Closing the outer face of a pool cleaner's wheel, this cover turns with it and must not be lost in the pool, even if its press fit loosens. Distances run outwards from the wheel's inner face: the hub has a ribbed 26 mm socket from 21 to 26 mm with a bearing's face at its floor, the wheel's web lies at 11.5 mm inside a 122.5 mm recess, and the rim ends at 29.5 mm. A fixed washer, fitted after the cover, has a 15.2 mm boss from 21.3 mm and a 20.6 mm flange from 23.8 to 27 mm. Pool walls may strike it with 100 N, in sun and chlorine; 120,000 a year.

Sun and appearance call for ASA, moulded with walls of about 2 mm.

The spigot is 26 to 26.1 mm across and presses into the ribbed socket. Inside it is a ledge 2 mm thick with a 17.2 mm bore. The washer's boss passes through with 1 mm to spare all round, but its 20.6 mm flange can't. If the press fit loosens, the cap moves 0.8 mm and is caught.

The face is highest at 30 mm, directly over the spigot, so a wall strikes there first. The 100 N then goes straight down a ring of about 140 mm², at 0.7 MPa, and not into the thin face. From there the face falls 1.2 mm to its edge.

A 122 mm skirt fills the recess and stops 0.7 mm above the web, so it never rubs or holds the spigot off its seat.

The part in CadQuery (millimetres):

```python
"""Hub cap."""

import cadquery as cq

WALL = 2.5
RECESS_R = 61.4
HUB_LENGTH = 21
WEB_Z = 9
SPIGOT_R, SPIGOT_TOP, CAP_FOOT = 13, 26, WEB_Z + WALL + 0.7  # the hub cap is pressed into the hub, and its skirt stands over the web

r = RECESS_R - 0.4
result = (
    cq.Workplane("XZ")
    .moveTo(12, 30)
    .lineTo(11.3, 29.3)
    .lineTo(11.1, 23)
    .lineTo(8.6, 23)
    .lineTo(8.6, HUB_LENGTH)
    .lineTo(SPIGOT_R - 0.4, HUB_LENGTH)
    .lineTo(SPIGOT_R, HUB_LENGTH + 0.4)
    .lineTo(SPIGOT_R + 0.05, SPIGOT_TOP)
    .lineTo(13.3, 28)
    .radiusArc((r - 1.9, 26.8), 1300)
    .lineTo(r - 1.7, CAP_FOOT)
    .lineTo(r, CAP_FOOT)
    .lineTo(r - 0.2, 27.8)
    .lineTo(r - 1.2, 28.8)
    .radiusArc((12, 30), -1300)
    .close()
    .revolve(360, (0, 0, 0), (0, 1, 0))
)
```
